One nut clamps a rover's front strut onto the ring that turns it. Datum: the floor of the recess in the strut, on the ring's axis.

- The ring has an M20 x 0.5 thread and ends 2.2 mm above the floor. Two flats on the ring carry the drive torque, so the nut only clamps.
- The recess is 26.4 mm across and 2.45 mm deep.
- A felt seal, 17 mm inside and 24 mm outside, is pressed on the end of ring and nut together. It needs a flat bed.
- A 50 N knock on the wheel tips the strut on its seat with 1.3 N m; the seat's edge is 11 mm from the axis. The joint must not open.
- It must come off for service, with the strut in place.
- Four a year.

The recess leaves no room for a spanner round the outside, so the nut is a plain ring that is turned from its face. It is made of 6061 aluminium, which is ample here. A narrow round seat starts to open once the moment exceeds the pull times about half its radius, so the nut must pull with 1.3 N m / 5 mm = 260 N, and a 20 mm thread over 2.2 mm carries that at about 4 MPa.

The height is 2.2 mm, so that the nut ends level with the ring and the felt lies flat across both, just below the strut's face. The outside is 26 mm, 0.2 mm clear of the recess all round.

Four 1.5 mm holes for a pin spanner lie on an 11.5 mm radius, midway across the ring, with 0.75 mm of metal on either side. They go right through, so they are drilled in one pass and sand can be blown out of them.

The model, in OpenSCAD:

```openscad
// Front strut nut.

$fn = 96;

FRONT_SEAT = [20, 19];
FRONT_NUT = [26, 2.2];
SPANNER_HOLE = 1.5;
CHAMFER = 0.2;

eps = 0.01;

module spanner_holes(bore, outside, height) {
    for (k = [0:3])
        rotate([0, 0, 45 + 90 * k])
            translate([(bore + outside) / 4, 0, -eps])
                cylinder(d = SPANNER_HOLE, h = height + 2 * eps);
}

// With a fine thread, and four holes for a pin spanner.
module ring_nut(bore, outside, height) {
    difference() {
        rotate_extrude()
            polygon([
                [bore / 2, 0],
                [outside / 2, 0],
                [outside / 2, height - CHAMFER],
                [outside / 2 - CHAMFER, height],
                [bore / 2, height]
            ]);
        spanner_holes(bore, outside, height);
    }
}

ring_nut(FRONT_SEAT[0], FRONT_NUT[0], FRONT_NUT[1]);
```
